In a robot joint's drive, this part holds the motor's stator and the rotor's rear bearing. Distances run back from its front face.

- In front, a bearing plate centres on a 50.03 mm spigot, 1.5 long.
- Stator: 50 mm across, 8 long, at 9.5 to 17.5. Its windings, 46.8 across, reach 21.5. The air gap to the rotor is 0.6 mm.
- Rear bearing: 24 x 5 mm, at 22.5 to 27.5, pushed backward by a spring.
- Brake: seated at 29, with a 26 mm centring bore and three M2.5 screws on a 21.5 mm radius at 30, 150 and 270°.
- The robot's link has a 68 mm bore with a ledge at 3.5, then a 55 mm passage. On a 30.5 mm radius come six M3 screws from 30° in 60° steps, a 3 mm clocking dowel at 60°, a lamp lead at 240°, and at 0 and 180° two M3 screws that hold the drive together before fitting.
- Motor leads leave at 180°, radius 21.
- Joint torque, 37 N m at peak, passes through the clamped joint.

Needed: 7,500 a year.

With only 0.6 mm of air gap, the stator and the bearing must share one axis. I turn the rim, the stator bore and the bearing seat from 6061 in one chucking, all open to the front.

The bore is 50.04 mm, which leaves a film for bonding the stator and centres the bearing plate too. It ends at 17.5 mm in a 0.8 mm ledge that stops the stator. Behind it the bore is 48.4 mm, clear of the windings. The 54 mm body keeps a 2 mm wall and passes the link.

The back wall is 6.5 mm thick. It holds the bearing against a shoulder, gives the brake screws full threads, and carries a 1.2 mm spigot that centres the brake.

The front flange is 3.5 mm thick, clamped between bearing plate and ledge. At peak, each screw must clamp with 37 / 0.0305 / 6 / 0.15 = 1.35 kN for friction to carry the torque, which M3 can do. The clocking dowel's hole is reamed 2.98, so that it grips.

The model, in build123d:

```python
"""Large motor housing. z runs backward, with the front face at z = 28.5; angles run anticlockwise as seen from the back."""

import math
from types import SimpleNamespace as Sizes
from build123d import *

LEAD_IN = 0.3
SEAT_LEAD_IN = 0.5
PITCH = {2.5: 0.45, 3: 0.5, 4: 0.7, 5: 0.8, 6: 1, 8: 1}
CLEAR = {2.5: 2.9, 3: 3.4, 4: 4.5, 5: 5.5, 6: 6.6}
LARGE = Sizes(name="Large", out_d=40, out_r=14, out_m=4, out_screw=12, out_angles=range(0, 360, 60), dowel=30, floor=5,
              nose_d=54, flange_d=68, flange_z=19.5, gear=26, teeth_d=43.2, pilot_d=48, o_ring=51, boss_d=26,
              bolt_r=30.5, bolts=range(30, 360, 60), bolt=20, tie_bolt=12, lamp_hole=240, lamp_posts=(120, 300), clock_pin=60,
              stator_d=50, gap_d=35, rotor_d=33.8, rotor_bore=26, coil=4, lead_r=21, slots=18, poles=20, brake=10,
              rated=16, peak=37, amps=2.9)
SMALL = Sizes(name="Small", out_d=28, out_r=9.5, out_m=3, out_screw=10, out_angles=range(45, 360, 90), dowel=0, floor=4,
              nose_d=43, flange_d=58, flange_z=16.5, gear=21, teeth_d=28, pilot_d=36, o_ring=39, boss_d=19,
              bolt_r=25.5, bolts=range(45, 360, 90), bolt=16, tie_bolt=10, lamp_hole=270, lamp_posts=(112, 292), clock_pin=90,
              stator_d=40, gap_d=25.5, rotor_d=24.7, rotor_bore=17, coil=3.6, lead_r=16.3, slots=12, poles=14, brake=0,
              rated=5, peak=11, amps=1.5)
DOWEL_D = 3
TIE_ANGLES = (0, 180)
DOWEL_PRESS = DOWEL_D - 0.02
PLATE_Z = 2.5
SEAT_Z = 6
STACK_Z = 12
REAR_BEARING_Z = 25
BACK_Z = 31.5
STACK = 8
SPIGOT = 1.2
BEARING_OD = 24
BEARING_W = 5
SEAL_OD = 21
STATOR_PLAY = 0.04
O_GROOVE_W = 1.5
BRAKE_PILOT = 26
BRAKE_SCREW_R = 21.5
BRAKE_ANGLES = (30, 150, 270)
BOARD_T = 1.6
POST_R = 17.5
POST_ANGLES = (0, 120, 240)
SPACER_L = 6
for size in (LARGE, SMALL):
    size.body_d = size.stator_d + 4
    size.back = size.gear + BACK_Z
    size.board = size.back + size.brake + SPACER_L
    size.top = size.board + BOARD_T


def frame(origin, z_dir, x_dir=None):
    return Plane(origin, x_dir=x_dir, z_dir=z_dir).location


def point(place, *xyz):
    return (place * Pos(*xyz)).position


def way(place, *xyz):
    return point(place, *xyz) - place.position


def polar(r, angle, z=0):
    return (r * math.cos(math.radians(angle)), r * math.sin(math.radians(angle)), z)


def cone(r, z0, z1, slope=0.0, x=0, y=0, turn=0):
    """A round of radius r at z0 that grows by slope on its way to z1."""
    plane, h = Plane((x, y, z0), x_dir=polar(1, turn), z_dir=(0, 0, z1 - z0)), abs(z1 - z0)
    return Solid.make_cone(r, r + slope * h, h, plane) if slope else Solid.make_cylinder(r, h, plane)


def polygon(points, plane=Plane.XY):
    return plane * Face(Wire.make_polygon([(*p, 0) for p in points]))


def stepped(start, steps, inside=False):
    """The (r, z) line of a turned side from its steps (diameter, end), with a lead-in on each outer corner."""
    line, sign = [], -1 if inside else 1
    radii = [-sign * 1000, *(d / 2 for d, _ in steps), -sign * 1000]
    for k, (d, end) in enumerate(steps):
        r = d / 2
        lead, tail = (rise if rise < 0.7 else LEAD_IN for rise in (sign * (r - radii[k]), sign * (r - radii[k + 2])))
        line += [(r - sign * lead, start), (r, start + lead)] if lead > 0 else [(r, start)]
        line += [(r, end - tail), (r - sign * tail, end)] if tail > 0 else [(r, end)]
        start = end
    return list(dict.fromkeys((round(r, 4), round(z, 4)) for r, z in line))


def turned(start, outside, inside):
    return Solid.revolve(polygon(stepped(start, outside) + stepped(start, inside, True)[::-1], Plane.XZ), 360, Axis.Z)


def cut(kind, place, at, d, depth, through=True, over=0, lead=0, spare=1, run=(0, 0, 0)):
    """A machined round that starts at a point of a frame and goes depth along its z: seat (H7), pocket, slot, groove, mark, spot, drill, ream or tap.

    lead: the chamfer at its mouth; spare: how far the drill goes on beyond a reamer; run: from one end of a slot to the other."""
    return Sizes(kind=kind, at=point(place, *at), along=way(place, 0, 0, math.copysign(1, depth)), d=d, depth=abs(depth), through=through, over=over, spare=spare,
                 run=way(place, *run), lead=lead or {"seat": SEAT_LEAD_IN, "ream": LEAD_IN}.get(kind, 0))


def drilled_depth(c):
    return c.depth + (3 * PITCH[c.d] if c.kind == "tap" else c.spare if c.kind == "ream" else 0)


def drilled_d(c):
    return round(c.d - 0.2, 1) if c.kind == "ream" else round(c.d - (PITCH[c.d] - 0.001 if c.kind == "tap" else 0), 2)


def slot(c):
    mouth = Plane(c.at + c.run / 2, x_dir=c.run, z_dir=c.along)
    with BuildPart() as room:
        with BuildSketch(mouth):
            SlotCenterToCenter(c.run.length, c.d)
        extrude(amount=c.depth)
        if c.lead:
            with BuildSketch(mouth):
                SlotCenterToCenter(c.run.length, c.d + 2 * c.lead)
            extrude(amount=2 * c.lead, taper=45)
    return room.part


def machine(cuts):
    """Takes the cuts out of the piece that is being built."""
    for c in cuts:
        if c.kind == "slot":
            add(slot(c), mode=Mode.SUBTRACT)
            continue
        line = [(0, -c.over), (c.d / 2, -c.over), (c.d / 2, c.depth), (0, c.depth)]
        if c.kind == "groove":
            line = [((c.d + side * O_GROOVE_W) / 2, z) for side, z in ((-1, 0), (1, 0), (1, c.depth), (-1, c.depth))]
        if not c.through:
            r, end = drilled_d(c) / 2, drilled_depth(c)
            line[3:] = [(r, c.depth), (r, end), (0, end + r * math.tan(math.radians(20)))]
        add(frame(c.at, c.along) * Solid.revolve(polygon(line, Plane.XZ), 360, Axis.Z), mode=Mode.SUBTRACT)
        if c.lead:
            add(frame(c.at, c.along) * cone(c.d / 2 + c.lead + 0.05, -0.05, c.lead + 0.1, -1), mode=Mode.SUBTRACT)


def motor_housing_profile(s):
    g = s.gear
    outside = [(s.flange_d - 0.04, g + SEAT_Z), (s.body_d, s.back)] + [(BRAKE_PILOT - 0.04, s.back + SPIGOT)] * bool(s.brake)
    return (g + PLATE_Z, outside,
            [(s.stator_d + STATOR_PLAY, g + STACK_Z + STACK), (s.stator_d - 1.6, g + REAR_BEARING_Z), (BEARING_OD, g + REAR_BEARING_Z + BEARING_W), (SEAL_OD, outside[-1][1])])


def motor_housing_cuts(s):
    z, wall, flange = s.gear + PLATE_Z, BACK_Z - REAR_BEARING_Z, SEAT_Z - PLATE_Z
    back_r, back_angles = (BRAKE_SCREW_R, BRAKE_ANGLES) if s.brake else (POST_R, POST_ANGLES)
    return [*(cut("drill", Pos(), polar(s.bolt_r, a, z), CLEAR[3], flange) for a in (*s.bolts, s.lamp_hole)),
            *(cut("tap", Pos(), polar(s.bolt_r, a, z), 3, flange) for a in TIE_ANGLES),
            *(cut("tap", Pos(), polar(back_r, a, s.back), 2.5, -wall) for a in back_angles),
            cut("ream", Pos(), polar(s.bolt_r, s.clock_pin, z + flange), DOWEL_PRESS, -flange),
            cut("drill", Pos(), (-s.lead_r, 0, s.back), 5, -wall, lead=LEAD_IN)]


s = LARGE

with BuildPart() as housing:
    add(turned(*motor_housing_profile(s)))
    machine(motor_housing_cuts(s))

result = housing.part
```
